Design the shaft that drives three plungers 56 mm apart, with a 24 mm stroke and evenly spaced phases. Positions are from the middle plunger's plane.

- Connecting rods: big ends 27 mm wide, 40 mm bore, edges chamfered 2.2 mm.
- Bearings: two taper rollers, 40 mm bore. Their inner rings rest against the shaft at 86 mm on each side and have 1.5 mm corners.
- Drive side: a rubber seal runs on 35 mm between 116 and 126 mm. Beyond it sits a coupling hub, 35 mm bore and 45 mm long, with a 10 x 8 x 40 mm key.
- Loads: 8.3 kN from each plunger, two at a time, and 105 N m at 1000 rpm.

The case is in one piece, so the finished shaft goes in sideways through an 80 mm bore. Splash oil lubricates it. We need 5,000 a year.

Passing an 80 mm bore decides the shape. With 12 mm throws, round webs of 48 mm sweep 72 mm and go through. They run slanting from pin to pin and stay as forged.

The worst bending, about 510 N m at the middle pin, gives 81 MPa on 40 mm. Since this reverses, the fillets matter: R2 at the pins, inside the rods' chamfers, and R1.2 at the bearing seats, inside the rings' corners. The pins are 28 mm long, so each rod floats 0.5 mm to either side, and 39.95 mm across for an oil film. The bearing seats are 40.02 mm, a tight fit.

I choose 42CrMo4, drop forged, quenched and tempered, then turned. Pins, bearing seats and seal track are induction hardened and ground. The 35 mm end reaches 177 mm, and its keyway is 5 mm deep with R0.3 in the floor corners. The key's chamfer may be as small as 0.4 mm, so R0.5 would be 0.1 mm too round, and the key would ride on the corners.

CAD program (FreeCAD, mm):

```python
"""Crankshaft."""

import math
import FreeCAD as App
import Part
from FreeCAD import Vector

PLAY = 0.05
PITCH = 56
CYLINDERS = (-PITCH, 0, PITCH)
THROW = 12
THROW_ANGLES = (240, 0, 120)  # from the keyway
BOSS_X = 114
SHIM_T = 0.3
BEARING_BORE = 40
BEARING_T = 19.75
SPIGOT_L = 8
BEARING_X = BOSS_X - SPIGOT_L - SHIM_T
SHAFT_D, SHAFT_END = 35, 177
KEY, KEY_X, KEYWAY_DEPTH, KEYWAY_R = (40, 10, 8), 151, 5, 0.3  # DIN 6885 A; the floor's corners clear the key's least chamfer, 0.4
KEYWAY_W = KEY[1] - 0.03  # P9, tight
PIN_D, PIN_W, WEB_D, CHEEK, CENTRE_D = 40, 28, 48, 3, 5
PIN_FILLET, JOURNAL_FILLET = 2, 1.2  # the journals' clears the bearing's 1.5 corner
SHOULDER_X, JOURNAL_END, JOURNAL_D = BEARING_X - BEARING_T, 105, BEARING_BORE + 0.02  # an m5 seat, tight in the bearing


def slope(degrees):
    return math.tan(math.radians(degrees))


def throw(angle):
    """A crankpin's y and z, angle degrees from the top toward the front."""
    return -THROW * math.sin(math.radians(angle)), THROW * math.cos(math.radians(angle))


PINS = [Vector(x, *throw(a)) for x, a in zip(CYLINDERS, THROW_ANGLES)]
CRANK_PATH = [
    Vector(-SHOULDER_X, 0, 0),
    Vector(CHEEK - SHOULDER_X, 0, 0),
    *[pin + Vector(s * (PIN_W / 2 + CHEEK), 0, 0) for pin in PINS for s in (-1, 1)],
    Vector(SHOULDER_X - CHEEK, 0, 0),
    Vector(SHOULDER_X, 0, 0),
]


def crank_webs():
    """The forged middle of the crankshaft: round all along, and swung from pin to pin."""
    webs = []
    for a, b in zip(CRANK_PATH, CRANK_PATH[1:]):
        section = Part.Wire(Part.makeCircle(WEB_D / 2, a, Vector(1, 0, 0)))
        webs.append(Part.Face(section).extrude(b - a))
    return webs[0].multiFuse(webs[1:])


def line(*points):
    """Straight lines through points of x and radius."""
    return Part.makePolygon([Vector(x, r, 0) for x, r in points])


def corner(x, r, fillet, side=1):
    """The fillet from a wall at x to a cylinder of radius r, which lies to the wall's right (side 1) or left (-1)."""
    k = fillet * (1 - math.sqrt(0.5))
    return Part.Arc(
        Vector(x, r + fillet, 0),
        Vector(x + side * k, r + k, 0),
        Vector(x + side * fillet, r, 0),
    ).toShape()


def turn(outline):
    """The solid that a closed outline sweeps round the x axis."""
    return Part.Face(Part.Wire(outline)).revolve(Vector(0, 0, 0), Vector(1, 0, 0), 360)


def journal():
    """The open outline of a journal, from the axis at the web to the chamfer at its end."""
    return [
        line((SHOULDER_X, 0), (SHOULDER_X, JOURNAL_D / 2 + JOURNAL_FILLET)),
        corner(SHOULDER_X, JOURNAL_D / 2, JOURNAL_FILLET),
        line(
            (SHOULDER_X + JOURNAL_FILLET, JOURNAL_D / 2),
            (JOURNAL_END - 1, JOURNAL_D / 2),
            (JOURNAL_END, JOURNAL_D / 2 - 1),
        ),
    ]


drive_end = turn(journal() + [
    line((JOURNAL_END, JOURNAL_D / 2 - 1), (JOURNAL_END, SHAFT_D / 2 + JOURNAL_FILLET)),
    corner(JOURNAL_END, SHAFT_D / 2, JOURNAL_FILLET),
    line(
        (JOURNAL_END + JOURNAL_FILLET, SHAFT_D / 2),
        (SHAFT_END - 1.5, SHAFT_D / 2),
        (SHAFT_END, SHAFT_D / 2 - 1.5),
        (SHAFT_END, 0),
        (SHOULDER_X, 0),
    ),
])
plain_end = turn(journal() + [
    line((JOURNAL_END, JOURNAL_D / 2 - 1), (JOURNAL_END, 0), (SHOULDER_X, 0)),
]).mirror(Vector(0, 0, 0), Vector(1, 0, 0))
shaft = crank_webs().fuse(drive_end).fuse(plain_end)

pin_r = (PIN_D - PLAY) / 2
crankpin = turn([
    line((-PIN_W / 2, WEB_D / 2 + 1), (-PIN_W / 2, pin_r + PIN_FILLET)),
    corner(-PIN_W / 2, pin_r, PIN_FILLET),
    line((-PIN_W / 2 + PIN_FILLET, pin_r), (PIN_W / 2 - PIN_FILLET, pin_r)),
    corner(PIN_W / 2, pin_r, PIN_FILLET, -1),
    line((PIN_W / 2, pin_r + PIN_FILLET), (PIN_W / 2, WEB_D / 2 + 1), (-PIN_W / 2, WEB_D / 2 + 1)),
])
for pin in PINS:
    shaft = shaft.cut(crankpin.translated(pin))

r = KEYWAY_W / 2
c = KEY[0] / 2 - r
slot = Part.Wire([
    Part.LineSegment(Vector(-c, -r, 0), Vector(c, -r, 0)).toShape(),
    Part.Arc(Vector(c, -r, 0), Vector(c + r, 0, 0), Vector(c, r, 0)).toShape(),
    Part.LineSegment(Vector(c, r, 0), Vector(-c, r, 0)).toShape(),
    Part.Arc(Vector(-c, r, 0), Vector(-c - r, 0, 0), Vector(-c, -r, 0)).toShape(),
])
keyway = Part.Face(slot).extrude(Vector(0, 0, KEY[2]))
floor_edges = [e for e in keyway.Edges if e.CenterOfMass.z < 0.01]
keyway = keyway.makeFillet(KEYWAY_R, floor_edges)
shaft = shaft.cut(keyway.translated(Vector(KEY_X, 0, SHAFT_D / 2 - KEYWAY_DEPTH)))

# centres for journals and pins
for x, y, z in [(SHAFT_END, 0, 0), *[(-JOURNAL_END, y, z) for _, y, z in [(0, 0, 0), *PINS]]]:
    centre = Part.makeCone(CENTRE_D / 2, 0, CENTRE_D / 2 / slope(30), Vector(x, y, z), Vector(-x, 0, 0))
    shaft = shaft.cut(centre)

result = shaft.removeSplitter()
Part.show(result)
```
